The base carries a palletizing robot on its stand and holds the fixed side of the swing reducer. Datum: swing axis, z up from the stand, x to the front; angles run from x, anticlockwise from above.

- Stand: M20 threads in pairs, 405 mm out on each diagonal and 85 mm to either side of it; 16 mm pins on an 810 mm circle at 45° and 225°.
- Reducer output at z = 170: 440 mm pilot, eighteen M16 threads on 390 mm, 140 mm hollow centre. Its 520 mm case turns from z = 178 up; a 570 mm flange starts at z = 280, and the turret's drum round it, 600 mm across, at z = 278. A pin with a 12 mm shank clocks the output at radius 195 and 0°; its M12 oil plug lies at radius 172 and 60°, and is reached from below.
- Cable tube, screwed on from below: 140 mm pilot, 106 mm bore, a foot 190 mm across and 10 mm thick, six M8 screws on 166 mm.
- A 3 mm cover on M5 screws shuts the underside, with its top at z = 12.
- Twelve cables and hoses enter through a 340 × 200 mm plate at the back, 600 mm from the axis, and rise through the centre.
- A 43 mm wide lug on the turret sweeps at radius 311 to 372, down to z = 238. At swing 0 it stands at the back. Stop it just past ±160°, on buffers 35 mm thick with an M8 screw each.
- Loads: 12,250 N·m about the axis, about 15 kN·m tipping. The whole robot, 1,600 kg, is hoisted on a spreader by four M20 eyebolts in the base.
- 300 a year.

The piece must be a stiff foot, a cable room and a reducer seat at once. A cored sand casting in ductile iron does this in one piece, and 300 a year pays for the pattern but not for a permanent mould.

The reducer sits on a 30 mm floor with a milled top. Its underside lies at z = 140. The cable tube's foot reaches down to z = 130 and the cover's top lies at z = 12, which leaves the cables 118 mm to turn upward. Eighteen M16 screws at about 130 kN each hold 18 × 130 × 0.15 × 0.195 = 68 kN·m by friction, well over 12.25.

The reducer's case turns only 2 mm above this floor, out to 520 mm across. Milling that ended at 480 mm would leave raw iron under it, and a sand casting can stray by those 2 mm. So the floor is cast 3 mm high right out to the neck, and milled at z = 176 out to 530 mm, which is 5 mm past the case all round.

Only the four corner feet touch the stand, and they are milled. The conical wall is about 16 mm thick and leads the tipping load out to them. A box at the back takes the connector plate, with a hatch in its side for hands.

The swing stop is a post at the front, tapped on both flanks for buffers. At radius 322 the peak torque presses on it with 12,250 / 0.322 = 38 kN. The stop does not hold a laden overrun at full speed. At 140°/s, or 2.44 rad/s, the payload of 180 kg at 3.255 m alone brings 0.5 × 180 × (3.255 × 2.44)² = 5.7 kJ, while 38 kN over a buffer's whole 35 mm takes 1.3 kJ. So the controller's safety-rated limit must brake the axis before it reaches the stop.

CAD program (FreeCAD, mm):

```python
"""Base."""

import math
import FreeCAD as App
import Part
from FreeCAD import Vector

GAUGE_D = 10
DRAFT = 2
STOCK = 3
LEAD_IN = 1
PITCH = {3: 0.5, 4: 0.7, 5: 0.8, 6: 1, 8: 1.25, 10: 1.5, 12: 1.75, 16: 2, 20: 2.5}
CLEARANCE = {3: 3.4, 4: 4.5, 5: 5.5, 6: 6.6, 8: 9, 10: 11, 12: 13.5, 16: 17.5, 20: 22}
COUNTERBORE = {4: 8, 5: 10, 6: 11, 8: 15, 10: 18, 12: 20, 16: 26, 20: 40}
Z_AXIS = Vector(0, 0, 1)


def polar(radius, angle, centre=(0, 0)):
    return (centre[0] + radius * math.cos(math.radians(angle)), centre[1] + radius * math.sin(math.radians(angle)))


def ring(pcd, count, start=0, centre=(0, 0)):
    return [polar(pcd / 2, start + 360 * k / count, centre) for k in range(count)]


def grid(xs, ys):
    return [(x, y) for x in xs for y in ys]


def turned(x, y, angle):
    """The spot (x, y), turned about the origin."""
    return polar(y, angle + 90, polar(x, angle))


def plane(origin, x_dir, z_dir):
    """The placement of a face; its z points out of the metal."""
    x, z = Vector(*x_dir), Vector(*z_dir)
    return App.Placement(Vector(*origin), App.Rotation(x, z.cross(x), z, "ZXY"))


def level(z, side=1, centre=(0, 0)):
    """A face square to z that looks up (side 1) or down (-1); x stays x."""
    return plane((*centre, z), (1, 0, 0), (0, 0, side))


def seen(spots, side):
    """Spots given from above, as they lie on a face that looks to that side."""
    return [(x, y * side) for x, y in spots]


def placed(shape, face, spots=((0, 0),)):
    """Copies of a shape at those spots of a face."""
    return [shape.transformed((face * App.Placement(Vector(x, y, 0), App.Rotation())).toMatrix()) for x, y in spots]


def spun(points):
    """The solid that a closed profile of (radius, z) sweeps about z; a third number rounds that corner."""
    corners = [Vector(p[0], 0, p[1]) for p in points]
    ends = []
    for k, corner in enumerate(corners):
        if len(points[k]) == 2:
            ends.append([corner])
            continue
        r = points[k][2]
        a = (corners[k - 1] - corner).normalize()
        b = (corners[(k + 1) % len(corners)] - corner).normalize()
        half = a.getAngle(b) / 2
        middle = corner + (a + b).normalize() * (r / math.sin(half) - r)
        ends.append([corner + a * (r / math.tan(half)), middle, corner + b * (r / math.tan(half))])
    edges = []
    for end, following in zip(ends, ends[1:] + ends[:1]):
        if len(end) == 3:
            edges.append(Part.Arc(*end).toShape())
        edges.append(Part.makeLine(end[-1], following[0]))
    return Part.Face(Part.Wire(edges)).revolve(Vector(0, 0, 0), Z_AXIS, 360)


def facing(face, d, over=STOCK + 2):
    """A round face; over is how high the metal may stand above it."""
    return placed(Part.makeCylinder(d / 2, over), face)


def seat(face, d, depth):
    """A fitting bore."""
    r = d / 2
    return placed(spun([(0, 0), (r + LEAD_IN, 0), (r, -LEAD_IN), (r, -depth), (0, -depth)]), face)


def through(face, d, depth, spots, over=0):
    return placed(Part.makeCylinder(d / 2, depth + over, Vector(0, 0, -depth)), face, spots)


def spot_face(face, d, depth, spots):
    return through(face, d, depth, spots, STOCK + 2)


def ream(face, d, depth, spots=((0, 0),)):
    """Blind holes, with the floor that a drill of 140 degrees leaves."""
    r = d / 2
    return placed(spun([(0, 0), (r, 0), (r, -depth), (0, -depth - 0.36 * r)]), face, spots)


def tap(face, size, depth, spots=((0, 0),)):
    """Blind threads, with the hole under them."""
    r = size / 2
    core = round((size - PITCH[size]) * 20) / 20
    deep = depth + 3 * PITCH[size]
    return placed(spun([(0, 0), (r, 0), (r, -depth), (core / 2, -depth), (core / 2, -deep), (0, -deep - 0.18 * core)]), face, spots)


def clear(face, size, depth, spots, sink=0):
    """Through holes for screws of that size, with counterbores of that depth."""
    if not sink:
        return through(face, CLEARANCE[size], depth, spots)
    r, head, over = CLEARANCE[size] / 2, COUNTERBORE[size] / 2, STOCK + 2
    return placed(spun([(0, over), (head, over), (head, -sink), (r, -sink), (r, -depth), (0, -depth)]), face, spots)


def normals(outline):
    """For each straight of an anticlockwise outline, the angle of its outward normal."""
    return [math.atan2(b[1] - a[1], b[0] - a[0]) - math.pi / 2 for a, b in zip(outline, outline[1:] + outline[:1])]


def contour(outline, z=0, inset=0):
    """An anticlockwise outline of straights and arcs at height z, drawn in by inset."""
    ways = normals(outline)
    ends = []
    for (x, y, r), before, after in zip(outline, ways[-1:] + ways, ways):
        turn = (after - before + math.pi) % math.tau - math.pi
        centre = polar(-r / math.cos(turn / 2), math.degrees(before + turn / 2), (x, y))
        ends.append([Vector(*polar(r - inset, math.degrees(before + turn * f), centre), z) for f in (0, 0.5, 1)])
    edges = []
    for a, b in zip(ends, ends[1:] + ends[:1]):
        edges += [Part.Arc(*a).toShape(), Part.makeLine(a[2], b[0])]
    return Part.Wire(edges)


def oblong(x0, x1, y0, y1, r):
    return [(x0, y0, r), (x1, y0, r), (x1, y1, r), (x0, y1, r)]


def slab(outline, z0, z1, edges=(0, 0), parting=0, draft=DRAFT):
    """A cast block from z0 to z1: the outline at the parting, drafted away from it, its lower and upper edge rounded."""
    wide = min(max(parting, z0), z1)
    block = Part.makeLoft([contour(outline, z, abs(z - wide) * math.tan(math.radians(draft))) for z in sorted({z0, wide, z1})], True, True)
    for z, r in zip((z0, z1), edges):
        if r:
            block = block.makeFillet(r, [e for e in block.Edges if all(abs(v.Z - z) < 0.01 for v in e.Vertexes)])
    return block


def flank(outline, k, along, z=0, parting=0, draft=DRAFT):
    """A face on a slab's drafted side: on the straight that follows the outline's entry k, so far along it and at height z; x runs along it."""
    x, y, r = outline[k]
    angle = math.degrees(normals(outline)[k])
    lean = math.radians(draft) * ((z > parting) - (z < parting))
    spot = polar(along, angle + 90, polar(-(z - parting) * math.tan(lean), angle, (x, y)))
    return plane((*spot, z), (*polar(1, angle + 90), 0), (*polar(math.cos(lean), angle), math.sin(lean)))


def outside(shape, face):
    """What of a shape lies beyond a face."""
    return shape.common(placed(Part.makeBox(1000, 1000, 500, Vector(-500, -500, 0)), face)[0])


def window(face, size):
    """The core of a window with rounded corners through a wall."""
    length, width = size
    box = Part.makeBox(length, width, 40, Vector(-length / 2, -width / 2, -35))
    upright = [e for e in box.Edges if abs(e.Vertexes[0].Z - e.Vertexes[1].Z) > 1]
    return placed(box.makeFillet(12, upright), face)[0]


# the swing reducer's output
SWING_CARRIER_D, SWING_HOLLOW = 440, 140
SWING_OUT_SCREW, SWING_OUT_SPOTS = 16, ring(390, 18, 10)
SWING_DOWELS = [polar(195, 0)]  # the hole in the output face by which a link is clocked
SWING_OUTLET = (12, polar(172, 60))  # for used grease or oil, in the output face: thread, spot
DOWEL, PLUG_HEAD = (12, 28), {6: 10, 12: 17}

CLAMP_SCREW = 6
CLAMP_SPOTS = [(-26, 0), (26, 0)]


def clamp_threads(face):
    """For a clamp that stands on a casting."""
    return tap(face, CLAMP_SCREW, 13, CLAMP_SPOTS)


BASE_HALF, BASE_FLAT, BASE_PARTING, BASE_PLATE = 410, 225, 12, 35
BASE_R, BASE_SHOULDER, NECK_R, NECK_TOP = (360, 335), 200, 295, 274
BASE_FLOOR, BASE_FLOOR_T, BASE_WALL = 170, 30, 16
BOX_BACK, BOX_HALF, BOX_TOP, SIDE_HALF = -600, 190, 255, 178
STOP_HALF = 37
STOP_R = 348
STOP_Z = 250
STOP_FOOT = BASE_PLATE - 5
STOP_POST = oblong(270, STOP_R, -STOP_HALF, STOP_HALF, 8)
BASE_BOLTS = [turned(405, y, a) for a in (45, 135, 225, 315) for y in (-85, 85)]
BACK_FACE = plane((BOX_BACK, 0, 130), (0, -1, 0), (-1, 0, 0))
PANEL = (340, 200)
PANEL_WINDOW = (280, 150)
PANEL_SPOTS = grid((-155, 0, 155), (-88, 88))
PANEL_THREADS = tap(BACK_FACE, 6, 12, PANEL_SPOTS)
TUBE_SPOTS = ring(166, 6)
BASE_PIN, BASE_PIN_SPOTS = (16, 40), ring(810, 2, 45)  # a round and a flattened pin locate the base
SWING_GAUGE_Z = 263
HATCH_WINDOW = (138, 136)
HATCH_SPOTS = grid((-76, 76), (-76, 76))
HATCH_PAD, HATCH_X, HATCH_Z = oblong(-588, -404, BOX_HALF - 16, BOX_HALF + 6, 5), -496, 108
HATCH_FACE = flank(HATCH_PAD, 2, HATCH_PAD[2][0] - HATCH_X, HATCH_Z, BASE_PARTING, 1.1)
HATCH_THREADS = tap(HATCH_FACE, 5, 11, HATCH_SPOTS)
BASE_CLAMPS = [plane((-442, -160, HATCH_Z + side * 36), (0, 0, 1), (0, 1, 0)) for side in (-1, 1)]
LIFTING_SPOTS = [turned(420, 42, a) for a in (45, 135, 225, 315)]
LIFTING_CUTS = [spot_face(level(BASE_PLATE), 42, 2, LIFTING_SPOTS), through(level(BASE_PLATE - 2), 20, BASE_PLATE - 2, LIFTING_SPOTS)]
FLOOR_SPOTS = grid([372], (-160, 0, 160)) + grid((-160, 0, 160), (372, -401)) + grid((-490, -390), (-182, 182)) + grid([-590], (-130, 0, 130))
FLOOR_THREADS = tap(level(BASE_PARTING, -1), 5, 11, seen(FLOOR_SPOTS, -1))
FLOOR_BACK = level(BASE_FLOOR - BASE_FLOOR_T, -1)
TUBE_THREADS = tap(FLOOR_BACK, 8, 18, TUBE_SPOTS)
BOND_THREAD = tap(level(BASE_FLOOR - BASE_FLOOR_T, -1, polar(105, 135)), 6, 10)  # the base's own earth
BOLT_CUTS = [spot_face(level(BASE_PLATE), COUNTERBORE[20], 2, BASE_BOLTS), clear(level(BASE_PLATE - 2), 20, BASE_PLATE - 2, BASE_BOLTS)]
STOP_FACES = [flank(STOP_POST, k, abs(322 - STOP_POST[k][0]), STOP_Z, STOP_FOOT, 1.1) for k in (2, 0)]
# Holes by which a large piece is screwed to the machine's table
BASE_TOOLING = through(level(BASE_PLATE), 6.8, BASE_PLATE - BASE_PARTING, grid((-392, 392), (-200, 200)) + grid((-200, 200), (-392, 392)))
FOOT_FACE = Part.makeBox(232, 90, STOCK + 1, Vector(-116, -45, 0))
BASE_CUTS = [
    *[placed(FOOT_FACE, plane((*polar(402, a), 0), (*polar(1, a + 90), 0), (0, 0, -1))) for a in (45, 135, 225, 315)],
    facing(FLOOR_BACK, 230),
    seat(FLOOR_BACK, SWING_HOLLOW, BASE_FLOOR_T + 1),
    TUBE_THREADS,
    BOND_THREAD,
    clear(FLOOR_BACK, SWING_OUT_SCREW, BASE_FLOOR_T, seen(SWING_OUT_SPOTS, -1), 2),
    facing(level(BASE_FLOOR + 6), 530, over=7),  # past the reducer's case, which turns 2 above it; this also trims the neck's fillet
    seat(level(BASE_FLOOR + 6), SWING_CARRIER_D, 6),
    ream(level(BASE_FLOOR), DOWEL[0], DOWEL[1] / 2, SWING_DOWELS),
    through(FLOOR_BACK, PLUG_HEAD[SWING_OUTLET[0]] + 2, BASE_FLOOR_T, seen([SWING_OUTLET[1]], -1)),
    *BOLT_CUTS,
    *LIFTING_CUTS,
    through(level(0, -1), BASE_PIN[0], BASE_PLATE, seen(BASE_PIN_SPOTS, -1)),
    ream(plane((-NECK_R - 1, 0, SWING_GAUGE_Z), (0, 1, 0), (-1, 0, 0)), GAUGE_D, 12),
    *map(clamp_threads, BASE_CLAMPS),
    FLOOR_THREADS,
    PANEL_THREADS,
    HATCH_THREADS,
    *[tap(face, 8, 16) for face in STOP_FACES],
]


def base_body():
    h, f, (low, high) = BASE_HALF, BASE_FLAT, BASE_R
    plate = slab([(x, y, 15) for x, y in ((h, -f), (h, f), (f, h), (-f, h), (-h, f), (-h, -f), (-f, -h), (f, -h))], BASE_PARTING, BASE_PLATE, (0, 3))
    cone = spun([
        (0, 20),
        (low + 22, 20),
        (low + 21, BASE_PLATE - 1),
        (low, BASE_PLATE + 2, 12),
        (high, BASE_SHOULDER, 12),
        (NECK_R + 2, BASE_SHOULDER + 4, 12),
        (NECK_R, NECK_TOP),
        (NECK_R - 20, NECK_TOP),
        (NECK_R - 25, BASE_FLOOR + 6 + STOCK, 12),
        (0, BASE_FLOOR + 6 + STOCK),
    ])
    body = plate.fuse(cone)
    hub = Part.makeCylinder(NECK_R - 10, 300)
    wings = [
        slab(oblong(-SIDE_HALF, SIDE_HALF, 2 - h, -200, 16), BASE_PARTING, BASE_SHOULDER - 3, (0, 8)),
        slab(oblong(BOX_BACK + 6, -200, -BOX_HALF + 2, BOX_HALF - 2, 18), BASE_PARTING, BASE_SHOULDER - 2, (0, 8)),
        slab(oblong(BOX_BACK - 1, -445, -BOX_HALF, BOX_HALF, 20), BASE_PARTING, BOX_TOP, (0, 10)),
        slab(oblong(230, STOP_R - 8, -119, 119, 18), STOP_FOOT, 222, (0, 4)),
        slab(STOP_POST, STOP_FOOT, NECK_TOP - 2, (0, 3), draft=1.1),
    ]
    body = body.fuse([wing.cut(hub) for wing in wings])
    body = body.fuse(slab(oblong(BOX_BACK - 12, BOX_BACK + 24, -PANEL[0] / 2 - 10, PANEL[0] / 2 + 10, 6), BASE_PARTING, 236, draft=1.1))
    body = body.fuse(slab(HATCH_PAD, BASE_PARTING, BASE_SHOULDER - 1, (0, 3), draft=1.1))
    foot = slab(oblong(362, 442, -110, 110, 18), -STOCK, BASE_PARTING, parting=BASE_PARTING, draft=5)
    body = body.fuse([foot.rotated(Vector(0, 0, 0), Z_AXIS, a) for a in (45, 135, 225, 315)])
    return body.removeSplitter()


def base_cores():
    """The room under the reducer's floor and in the connector box"""
    w, top = BASE_WALL, BASE_FLOOR - BASE_FLOOR_T
    cores = spun([(0, -30), (BASE_R[0] - w + 2, -30), (BASE_R[0] - w + 4, BASE_PARTING), (BASE_R[1] - w + 5, 165), (BASE_R[1] - w - 8, 182), (294, 182), (272, 156), (225, 156), (215, top), (112, top), (108, top - STOCK), (65, top - STOCK), (62, 215), (0, 215)])
    hub = Part.makeCylinder(NECK_R + 5, 300)
    cores = cores.fuse(slab(oblong(BOX_BACK + w + 4, -200, w - BOX_HALF, BOX_HALF - w, 20), -30, BASE_SHOULDER - w - 3, (0, 12), BASE_PARTING).cut(hub))
    cores = cores.fuse(slab(oblong(BOX_BACK + w + 2, -445 - w, w - BOX_HALF + 2, BOX_HALF - w - 2, 20), 100, BOX_TOP - w, (0, 12)))
    cores = cores.fuse(slab(oblong(w - SIDE_HALF, SIDE_HALF - w, w + 2 - BASE_HALF, -200, 20), -30, BASE_SHOULDER - w - 4, (0, 12), BASE_PARTING).cut(hub))
    cores = cores.fuse(slab(oblong(296, 326, -22, 22, 10), 140, 228, (0, 6)))
    cores = cores.cut(placed(slab(oblong(-80, 80, -19, 19, 8), -24, 0, (0, 2), 0, -DRAFT), BASE_CLAMPS[0], [(36, 0)])[0])
    # the flat for the connector plate, and its window
    flat = slab(oblong(BOX_BACK - 45, BOX_BACK + 30, -BOX_HALF - 8, BOX_HALF + 8, 8), -30, BOX_TOP + 10, parting=BASE_PARTING, draft=1.1)
    cores = cores.fuse(outside(flat, BACK_FACE))
    cores = cores.fuse(window(BACK_FACE, PANEL_WINDOW))
    # the hatch's window, and its print
    hatch = slab(oblong(HATCH_X - 80, HATCH_X + 80, BOX_HALF - 10, BOX_HALF + 45, 8), -30, HATCH_Z + 78, parting=BASE_PARTING, draft=1.1)
    cores = cores.fuse(outside(hatch, HATCH_FACE))
    cores = cores.fuse(window(HATCH_FACE, HATCH_WINDOW))
    return cores.removeSplitter()


base = base_body().cut(base_cores())
for rooms in [*BASE_CUTS, BASE_TOOLING]:
    base = base.cut(rooms)

result = base
Part.show(result)
```
